Fitters shut a server's return line with this handle. Red means return, and it should lie along the branch when open and across it when shut.

It sits on a valve stem 6 across with flats 4.5 apart, which lie along the branch when the valve is open. The stem stands 4.2 out of a stop ring and has an M3 thread in its end for a button-head screw, head 5.7 across. The ring is 11.5 across and 3 thick; the handle bears on its outer face and should cover its rim. The valve's flat lies 3.1 below that face. Outward, the next valve is 17 away.

Turning takes an estimated 0.25 N m. A careless 40 N push at the end must not break it. Air at the back of a warm rack; no coolant contact. 9,000 a year.

With 9,000 a year and a colour to carry, I mould it in red PA6-GF30.

It is a square-topped block, 14.5 wide, that reaches 18 from the stem. Turning then takes about 250/18 = 14 N at the end. The one-sided reach shows the valve's state.

The block is 6.5 high above the stop ring and hollow from the valve's side, with 1.2 walls that cool evenly. A skirt of 2.5 hides the ring and stays 0.6 off the valve's flat. The mould parts at the skirt's rim, and the sides have 1° of draft.

A 9 mm hub inside holds the stem. Its socket is 4.4 deep against 4.2 of stem, so the screw pulls the hub onto the ring and not onto the stem's end. The screw's head sits in a 6 mm seat with 1.3 of plastic under it.

The 40 N push gives 0.72 N m, which the socket's two flats share; to be tested.

The model, in CadQuery:

```python
"""Red handle. A square-topped block close on the valve's flat, hollow from that side."""

from math import radians, sqrt, tan
import cadquery as cq

STEM_D = 6
STEM_AF = 4.5
SOCKET_H, SOCKET_PLAY, SCREW_HOLE, DRAFT, CORE_DRAFT = 4.4, 0.2, 3.3, 1, 0.6
HEAD_D = 6
RED_H, RED_W, RED_REACH, RED_CORNER, RED_EDGE = 6.5, 14.5, 18, 1.5, 0.6
RED_SKIRT, RED_WALL, RED_HUB_D, RED_HEAD_H = 2.5, 1.2, 9, 0.8  # the skirt covers the stop ring


def funnel(d0, z0, d1, z1):
    return cq.Workplane(obj=cq.Solid.makeCone(d0 / 2, d1 / 2, z1 - z0, cq.Vector(0, 0, z0)))


def stem_section(play=0):
    r = (STEM_D + play) / 2
    x = (STEM_AF + play) / 2
    y = sqrt(r**2 - x**2)
    return (
        cq.Workplane("XY")
        .moveTo(x, -y)
        .lineTo(x, y)
        .threePointArc((0, r), (-x, y))
        .lineTo(-x, -y)
        .threePointArc((0, -r), (x, -y))
        .close()
    )


def cored_hole(d, z0, z1):
    return funnel(d, z0, d + 2 * (z1 - z0) * tan(radians(CORE_DRAFT)), z1)


def handle_hub(body, socket, seat, top):
    """The socket for the stem's flats, the screw's hole and the seat of its head."""
    return (
        body.cut(stem_section(SOCKET_PLAY).extrude(socket, taper=CORE_DRAFT))
        .cut(cored_hole(SCREW_HOLE, socket - 1, top))
        .cut(cored_hole(HEAD_D, seat, top))
    )


def red_outline(inset):
    outline = (
        cq.Sketch()
        .rect(RED_W - 2 * inset, RED_REACH + RED_W / 2 - 2 * inset)
        .vertices()
        .fillet(RED_CORNER - inset / 2)
        .reset()
    )
    return cq.Workplane("XY", origin=(0, (RED_REACH - RED_W / 2) / 2, -RED_SKIRT)).placeSketch(outline)


handle = red_outline(0).extrude(RED_SKIRT + RED_H, taper=DRAFT)
handle = handle.faces(">Z").edges().fillet(RED_EDGE)
handle = handle.cut(red_outline(RED_WALL).extrude(RED_SKIRT + RED_H - RED_WALL, taper=DRAFT))

hub_h = RED_H - RED_WALL
handle = handle.union(funnel(RED_HUB_D, 0, RED_HUB_D + 2 * hub_h * tan(radians(DRAFT)), hub_h))
handle = handle_hub(handle, SOCKET_H, RED_H - RED_HEAD_H, RED_H)

result = handle
```
